- Switches air between two outlets in a small pilot-operated valve; 5,000 a year. z runs along the bore from the block's middle.
- Bore: 11 mm up to z = −6.1, 14 mm from −3.5 to 18.5, then 20 mm up to the pilot end.
- Supply enters at z = 0. Outlets are ring galleries at −12 and 12, each 4.8 mm long with its ramps. Exhausts are at −20.5 and 20.5.
- At rest supply goes to the outlet at 12 and the other exhausts; shifted, the reverse.
- End faces that stop it: z = 36 at rest, z = −36 shifted.
- Pilot air, up to 10 bar, enters at z = 36.
- Return spring from the face at −36: 7.5 mm inside, 21 N at 25 mm long, 34 N at 18 mm.
- It must shift below 3 bar.

Each outlet needs one seal that crosses its gallery. I put O-rings at z = −8.5 and 15.5; a travel of 7 mm takes them to −15.5 and 8.5, clear of the ramps on both sides. The spool is therefore 65 mm long between stops 72 mm apart.

Its head is the pilot piston, 19.7 mm across, grooved for a cup seal. Supply air on the bore's step pushes back, which leaves 314 − 59 = 255 mm² net. Against 34 N of spring and an estimated 20 N of friction it shifts at 54/25.5 = 2.1 bar. To keep friction low the rings are squeezed only 11%.

Between the lands the spool is necked to 7.2 mm for air. The tail has the same diameter and guides the spring. A 5 mm nose on the head keeps its face off the stop, so that pilot air can reach it.

It is turned from 6061-T6.

The model, in CadQuery:

```python
"""Spool. Its head is the pilot piston; its tail guides the spring and stops on the end face at z = -36."""

import cadquery as cq

GROOVE_W = 2
NAMUR_PORTS = 24
BLOCK_L = 72
PILOT_BORE = 20
SPOOL_D = 14
TAIL_D = 11
SPOOL_NECK, SPOOL_NOSE, SPOOL_STROKE, LAND_L, SPOOL_DEEP, HEAD_FROM, HEAD_TO, CUP_GROOVE = 7.2, 5, 7, 5, 1.33, 29, 35, (14, 30.2, 33.2)
OUTLETS = [(TAIL_D, -NAMUR_PORTS / 2), (SPOOL_D, NAMUR_PORTS / 2)]  # bore and place of each
LANDS = [(d, z + SPOOL_STROKE / 2) for d, z in OUTLETS]


def groove(root, start, end):
    return (
        cq.Workplane("XY", origin=(0, 0, start))
        .circle(PILOT_BORE / 2)
        .circle(root / 2)
        .extrude(end - start)
    )


SPOOL_FOOT, SPRING_SEAT = SPOOL_STROKE - BLOCK_L / 2, LANDS[0][1] - LAND_L / 2
SPOOL = [(SPOOL_NECK / 2, SPOOL_FOOT), (SPOOL_NECK / 2, SPRING_SEAT), (TAIL_D / 2 - 0.05, SPRING_SEAT), (TAIL_D / 2 - 0.05, LANDS[1][1] - LAND_L / 2),
         (SPOOL_D / 2 - 0.05, LANDS[1][1] - LAND_L / 2), (SPOOL_D / 2 - 0.05, HEAD_FROM), (PILOT_BORE / 2 - 0.15, HEAD_FROM), (PILOT_BORE / 2 - 0.15, BLOCK_L / 2)]
SPOOL_GROOVES = [(d - 2 * SPOOL_DEEP, z - GROOVE_W / 2, z + GROOVE_W / 2) for d, z in LANDS] + [CUP_GROOVE]
SPOOL_NECKS = [(SPOOL_NECK, SPRING_SEAT + LAND_L, LANDS[1][1] - LAND_L / 2), (SPOOL_NECK + 2, LANDS[1][1] + LAND_L / 2, HEAD_FROM)]

spool = (
    cq.Workplane("XZ")
    .polyline([(0, SPOOL_FOOT), *SPOOL, (0, BLOCK_L / 2)])
    .close()
    .revolve(360, (0, 0, 0), (0, 1, 0))
)
for sizes in SPOOL_NECKS + SPOOL_GROOVES:
    spool = spool.cut(groove(*sizes))
spool = spool.cut(groove(SPOOL_NOSE, HEAD_TO, BLOCK_L / 2))

result = spool
```
